A knuckle swings ±10° about an upright pin, pushed by a hydraulic cylinder. Two of these parts, one above and one below the cylinder's eye, turn its stroke into swing and also join the hub to the knuckle's face plate.

- Datum: the swing axis; x forward, y outboard, in mm.
- The hub is a tube 88.9 mm in diameter, welded in.
- The face plate's rear is at x = 124. It is 300 mm wide.
- The cylinder's 25 mm pin is at x = 0, y = −250. Its keeper has an M8 screw 30.5 mm nearer the hub.
- The cylinder acts along x, with 65 kN pushing and 45 kN pulling, shared by the pair.
- A fixed wall stands at x = −130.
- 120 a year.

One flat plate does both jobs: its broad part ties the hub to the face plate, and its tail is the lever.

Each plate takes half of the cylinder's push, about 33 kN. In 15.9 mm S355 the 25 mm pin bears at 82 MPa. The tail widens quickly from the eye. At 150 mm from the swing axis it is about 180 mm wide, and bending is only some 38 MPa, so the weld to the hub is not where the lever flexes.

The front edge is 250 mm long, a long weld on the face plate. The back reaches only 90 mm behind the axis and is well rounded, so it clears the wall through the whole swing.

The plate is cut to outline with a hub hole 0.3 mm over size. After welding, the pair's pin holes are bored in line, and the keeper's hole is tapped.

The model, in OpenSCAD:

```openscad
// Knuckle lever.

$fn = 180;

T16 = 15.88;
WELD_GAP = 0.3;  // on the diameter, where a tube passes through a plate
FINE_LEVER = 250;
FACE_X = 124;
HUB_D = 88.9;
PIN_D = 25;
SCREW_D = 8;
SCREW_REACH = PIN_D / 2 + 18;

// corners (x, y, radius), counterclockwise
outline = [
    [FACE_X, 125, 0],
    [-90, 90, 70],
    [-90, -60, 100],
    [-40, -FINE_LEVER - 35, 32],
    [40, -FINE_LEVER - 35, 32],
    [FACE_X, -125, 0]
];

// holes (x, y, d)
holes = [
    [0, 0, HUB_D + WELD_GAP],
    [0, -FINE_LEVER, PIN_D],
    [0, -FINE_LEVER + SCREW_REACH, SCREW_D]  // the tapped hole for the flag's screw
];

function xy(p) = [p[0], p[1]];
function unit(v) = v / norm(v);

// The points of a convex corner p between its neighbours a and b, rounded to radius r.
function corner(a, p, b, r) =
    r == 0 ? [p] :
    let (
        u = unit(a - p),
        v = unit(b - p),
        half = acos(u * v) / 2,
        centre = p + unit(u + v) * r / sin(half),
        start = p + u * r / tan(half) - centre,
        from = atan2(start[1], start[0]),
        turn = 180 - 2 * half,
        steps = ceil($fn * turn / 360)
    )
    [for (i = [0 : steps])
        centre + r * [cos(from + turn * i / steps), sin(from + turn * i / steps)]];

module figure(corners) {
    n = len(corners);
    polygon([
        for (i = [0 : n - 1])
            each corner(xy(corners[(i + n - 1) % n]), xy(corners[i]),
                        xy(corners[(i + 1) % n]), corners[i][2])
    ]);
}

// A flat piece about z = 0, with holes (x, y, d).
module plate(t, corners, holes) {
    linear_extrude(height = t, center = true)
        difference() {
            figure(corners);
            for (h = holes)
                translate(xy(h)) circle(d = h[2]);
        }
}

plate(T16, outline, holes);
```
